- Holds a belt idler in front of an aluminium plate. The axle stands still and the idler turns.
- Idler: 36 mm wide, with a 15 x 32 x 9 ball bearing flush with each end. The bearings' inner rings are about 20 mm in outside diameter.
- The belt's middle must run 27 mm from the plate.
- Plate: 15 mm thick, with an M10 thread. It can be reached from the idler's side only.
- Load: the belt presses the idler sideways with up to 3 kN.
- The bearings must not be squeezed endways.
- Four per robot, 600 a year.

An axle held from one side must not rock on the plate. The load gives 3,000 x 27 = 81 N m there. I make the axle a sleeve clamped by an M10 bolt through a 10.2 mm hole, with a 26 mm collar on the plate. That face stays closed above 81,000 / 3.75 = 22 kN, and a class 8.8 bolt gives about 27 kN.

This clamping sets the material. The 15 mm journal has only 95 mm² around the hole, so the bolt alone causes 284 MPa and bending adds about 200. Mild steel would yield; quenched and tempered 42CrMo4 does not.

The collar is 9 mm long, which puts the belt at 27 mm. Its last 2 mm are stepped down to 20 mm, to touch the inner ring only. The total length is 45.2 mm, 0.2 mm beyond the idler, so the bolt's washer clamps the sleeve and not the bearings. All of it is turned from bar.

CAD program (FreeCAD, mm):

```python
"""Idler axle."""

import FreeCAD as App
import Part
from FreeCAD import Vector

LEAD_IN = 0.5
IDLER_W = 36
AXLE_COLLAR = (26, 9)
AXLE_SHOULDER = (20, 2)
AXLE_HOLE = 10.2
AXLE_L = AXLE_COLLAR[1] + IDLER_W + 0.2  # the bolt clamps the axle, not the bearings
BEARING = (15, 32, 9)


def turned(profile):
    """Revolves a profile of (radius, z) about z."""
    points = [Vector(r, 0, z) for r, z in profile]
    face = Part.Face(Part.makePolygon(points + points[:1]))
    return face.revolve(Vector(0, 0, 0), Vector(0, 0, 1), 360)


collar, shoulder, journal, hole = AXLE_COLLAR[0] / 2, AXLE_SHOULDER[0] / 2, BEARING[0] / 2 - 0.005, AXLE_HOLE / 2
step, seat = AXLE_COLLAR[1] - AXLE_SHOULDER[1], AXLE_COLLAR[1]
axle = turned([(hole, 0), (collar, 0), (collar, step), (shoulder, step), (shoulder, seat), (journal, seat), (journal, AXLE_L - LEAD_IN), (journal - LEAD_IN, AXLE_L), (hole, AXLE_L)])

result = axle
Part.show(result)
```
